The front of a serving robot's round base carries ultrasonic sensors. Three of them should sit in one light-coloured band on the blue shell.

Requirements:
- The band lies on the shell, centred 103 mm above the floor. There the shell's radius is 267.9 mm, its surface leans inward by 10°, and its upright section curves with a 202 mm radius.
- The sensors sit at 0° and ±29° from the front. Each has two parallel sleeves, 22 mm apart, square to the surface midway between them. A sleeve's neck is 19.4 mm and its outer flange 21.5 mm.
- The next sensors, at ±58°, stay outside the band.
- A rubber bumper ends 27 mm below the band's centre.
- It is wiped daily and carries no load.
- 200 a year.

The shell curves both ways, which settles the process. A flat strip bent round the base would stand off by about 0.6 mm over a 30 mm height (15² / (2 × 202)), more than a thin adhesive film can fill. Vacuum-forming 1.5 mm ABS gives the double curve directly, and the inner face leaves 0.1 mm for the tape.

The band is 337 mm wide, seen from the front, and reaches 39° to each side. That takes in the outer pair of sleeves with about 19 mm to spare and stays well short of the sensors at 58°. At 30 mm high it ends 12 mm above the bumper. Its ends are rounded with 12 mm corners.

The six holes are 19.5 mm, so the necks pass without being squeezed, and the 21.5 mm flanges cover the cut edges. They are drilled in a jig after forming, the two of each pair parallel, like their sleeves. The strip is then painted.

The part in CadQuery (millimetres):

```python
"""Sensor strip. The origin is on the base's upright axis, 103 mm above the floor; y points up and z to the front."""

import math
import cadquery as cq

WALL = 3  # formed ABS shells
BASE_R, BASE_Z, SKIRT_TOP, SKIRT_DRAFT = 272, 50, 76, 2.5
SHOULDER_R = 236
BASE_TOP = 181
SONAR_ANGLES, SONAR_Z, SONAR_PITCH = (-58, -29, 0, 29, 58), 103, 22
STRIP_ANGLE, STRIP_H, STRIP_T, STRIP_HOLE = 39, 30, 1.5, 19.5
TAPE = 0.1  # adhesive film behind the strip


def sin(degrees):
    return math.sin(math.radians(degrees))


def cos(degrees):
    return math.cos(math.radians(degrees))


def tan(degrees):
    return math.tan(math.radians(degrees))


def facing(angle, radius, z, lean=0):
    """A plane on the body's outside that looks outward, and upward by lean."""
    return cq.Plane(
        origin=(radius * sin(angle), -radius * cos(angle), z),
        xDir=(cos(angle), sin(angle), 0),
        normal=(sin(angle) * cos(lean), -cos(angle) * cos(lean), sin(lean)),
    )


SKIRT_R = BASE_R - (SKIRT_TOP - BASE_Z) * tan(SKIRT_DRAFT)

# The shoulder's arc leaves the skirt tangentially and ends at the base's top
RUN, RISE = SKIRT_R - SHOULDER_R, BASE_TOP - SKIRT_TOP
ARC_R = (RUN**2 + RISE**2) / (2 * (RUN * cos(SKIRT_DRAFT) - RISE * sin(SKIRT_DRAFT)))
ARC_X, ARC_Z = SKIRT_R - ARC_R * cos(SKIRT_DRAFT), SKIRT_TOP - ARC_R * sin(SKIRT_DRAFT)


def on_shoulder(angle, z=SONAR_Z):
    lean = math.degrees(math.asin((z - ARC_Z) / ARC_R))
    return facing(angle, ARC_X + ARC_R * cos(lean), z, lean)


SONAR_PAIR = [cq.Location((side * SONAR_PITCH / 2, 0, TAPE + STRIP_T)) for side in (-1, 1)]
STRIP = cq.Location(facing(0, 0, SONAR_Z))
STRIP_W, STRIP_CORNER = 2 * on_shoulder(STRIP_ANGLE).origin.x, STRIP_H / 2 - 3
STRIP_HOLES = [
    STRIP.inverse * cq.Location(on_shoulder(a)) * can
    for a in SONAR_ANGLES
    if abs(a) < STRIP_ANGLE
    for can in SONAR_PAIR
]


def shoulder_belt(out, z=SONAR_Z, reach=STRIP_H):
    """The base above and below the height z, grown by so much, in the axes of a piece that lies on it there."""
    seats = [on_shoulder(90, z + k * reach / 3).toWorldCoords((0, 0, out)) for k in range(-3, 4)]
    points = [(seat.x, seat.z - z) for seat in seats]
    return (
        cq.Workplane("XY")
        .moveTo(0, points[0][1])
        .lineTo(*points[0])
        .spline(points[1:], includeCurrent=True)
        .lineTo(0, points[-1][1])
        .close()
        .revolve(360, (0, 0, 0), (0, 1, 0))
    )


holes = cq.Workplane("XY").pushPoints(STRIP_HOLES).cylinder(4 * WALL, STRIP_HOLE / 2)

strip = (
    cq.Workplane("XY")
    .rect(STRIP_W, STRIP_H)
    .extrude(2 * BASE_R)
    .edges("|Z")
    .fillet(STRIP_CORNER)
    .intersect(shoulder_belt(TAPE + STRIP_T))
    .cut(shoulder_belt(TAPE))
    .cut(holes)
)

result = strip
```
